- Carries two gear journals of a hydraulic pump and seals the gears' end faces. It floats, and outlet oil behind it must press it to the gears.
- Datum: midway between the gear axes, on the gears' end face.
- Bushes, 20 mm outside and 15 mm long, at x = ±15.9; up to 0.9 kN on each. Both their ends must drain to the inlet. So must the pump's shaft seal, which lies behind the block at the drive end.
- Iron pocket: two 37 mm bores on the same axes, end wall at z = 17.1, with a small tool radius in its corner.
- Inlet at +y, outlet at −y, 40 bar.
- Tooth contacts follow each other 7.38 mm apart, along a line leaning 27.6° from y. Oil trapped between them must escape.
- A rubber seal, made to suit, will divide the back into outlet and inlet zones.
- Oil up to 80 °C.
- 10,000 a year.

The block is 17 mm thick, too heavy a section for pressure die casting, so A356 is gravity die cast and then milled. Its running face is lapped and gets a flash of tin against scuffing.

It measures 36.88 mm across each lobe. Over its 68.7 mm length it outgrows the iron by 0.047 mm when hot, and 0.07 mm of play remains.

On the back, a groove 3 mm wide and 2.4 mm deep runs round both bushes at 13.2 mm radius and leaves through the rim near the inlet. Outlet oil outside it, and on the seal in it, presses on an estimated 975 mm², meant to exceed the push from the gears. A 0.5 mm chamfer on the back rim clears the pocket's corner.

Two recesses in the running face vent trapped oil. Contacts span 7.38 × cos 27.6° = 6.54 mm in y, so the land between the recesses is 6.5 mm. Grooves 4 mm wide and 1 mm deep in both faces drain the bushes.

CAD program (OpenSCAD, mm):

```openscad
// Bearing block. The running face is at z = 0, the back with the seal groove above it.

$fn = 180;

MODULE = 2.5;
TEETH = 12;
SHIFT = 0.4;
CENTRES = 31.8;
POCKET_D = MODULE * (TEETH + 2 + 2 * SHIFT);
AXIS_X = CENTRES / 2;
AXES = [[AXIS_X, 0], [-AXIS_X, 0]];
BUSH_D = 20;
LEAD = 0.5;
BLOCK_D = POCKET_D - 0.12;
BLOCK_H = 17;
// oil ways to the back of the block
WAIST_D = 12;
WAIST_Y = 15;
// vents for trapped oil
RELIEF_W = 8;
RELIEF_LAND = 6.5;
RELIEF_DEPTH = 1.5;
// open both ends of each bush, and the shaft seal, to the inlet's oil
DRAIN_W = 4;
DRAIN_DEPTH = 1;
GROOVE_R = 13.2;
GROOVE_W = 3;
GROOVE_DEPTH = 2.4;
GROOVE_BEND = 2.8;
GROOVE_END = 105;
eps = 0.01;

// Points of an arc from angle a to angle b, without its first point.
function arc(centre, r, a, b) =
    let (n = ceil(abs(b - a) * $fn / 360))
    [for (i = [1:n]) let (t = a + (b - a) * i / n) centre + r * [cos(t), sin(t)]];

// The 3 round both bushes, open to the inlet (+y); aside moves it toward the pressure zone.
function groove_line(aside = 0) =
    let (
        r = GROOVE_R + aside,
        span = GROOVE_R + GROOVE_BEND,
        dip = sqrt(pow(span, 2) - pow(AXIS_X, 2)),
        leg = sqrt(pow(span, 2) - pow(GROOVE_BEND, 2)),
        axis = [AXIS_X, 0],
        way = [cos(GROOVE_END), sin(GROOVE_END)],
        across = [sin(GROOVE_END), -cos(GROOVE_END)],
        waist = atan2(dip, AXIS_X),
        wrap = GROOVE_END - atan2(GROOVE_BEND, leg),
        half = concat(
            [[0, GROOVE_BEND - aside - dip]],
            arc([0, -dip], GROOVE_BEND - aside, 90, waist),
            arc(axis, r, 180 + waist, 360 + wrap),
            arc(axis + way * leg + across * GROOVE_BEND, GROOVE_BEND - aside, 180 + wrap, 90 + GROOVE_END),
            [axis + way * (leg + GROOVE_W) + across * aside]
        )
    )
    concat([for (i = [len(half) - 1:-1:1]) [-half[i][0], half[i][1]]], half);

// The groove's strip; its ends stand over the block's rim.
module band() {
    inner = groove_line(-GROOVE_W / 2);
    outer = groove_line(GROOVE_W / 2);
    polygon(concat(inner, [for (i = [len(outer) - 1:-1:0]) outer[i]]));
}

// The block's body, with the lead chamfer round its back.
module body() {
    difference() {
        union() {
            for (p = AXES) translate(p) {
                cylinder(d = BLOCK_D, h = BLOCK_H - LEAD);
                translate([0, 0, BLOCK_H - LEAD])
                    cylinder(r1 = BLOCK_D / 2, r2 = BLOCK_D / 2 - LEAD, h = LEAD);
            }
            // keeps the waist full between the two chamfered rounds
            translate([-WAIST_D / 4, -(WAIST_Y - WAIST_D / 2), 0])
                cube([WAIST_D / 2, 2 * WAIST_Y - WAIST_D, BLOCK_H]);
        }
        for (y = [WAIST_Y, -WAIST_Y]) translate([0, y, 0]) {
            translate([0, 0, -eps])
                cylinder(d = WAIST_D, h = BLOCK_H + 2 * eps);
            // carries the back's chamfer on round the waist
            translate([0, 0, BLOCK_H - LEAD])
                cylinder(r1 = WAIST_D / 2, r2 = WAIST_D / 2 + LEAD + eps, h = LEAD + eps);
        }
    }
}

module drains() {
    for (p = AXES)
        hull() {
            translate(p) circle(d = DRAIN_W);
            translate([0, WAIST_Y]) circle(d = DRAIN_W);
        }
}

difference() {
    body();

    for (p = AXES)
        translate([p[0], p[1], -eps])
            cylinder(d = BUSH_D, h = BLOCK_H + 2 * eps);

    translate([0, 0, BLOCK_H - GROOVE_DEPTH])
        linear_extrude(GROOVE_DEPTH + eps) band();

    for (side = [-1, 1])
        translate([0, side * (RELIEF_LAND + WAIST_Y) / 2, -eps])
            linear_extrude(RELIEF_DEPTH + eps)
                offset(r = DRAIN_W / 2)
                    square([RELIEF_W - DRAIN_W, WAIST_Y - DRAIN_W], center = true);

    for (z = [-eps, BLOCK_H - DRAIN_DEPTH])
        translate([0, 0, z])
            linear_extrude(DRAIN_DEPTH + eps) drains();
}
```
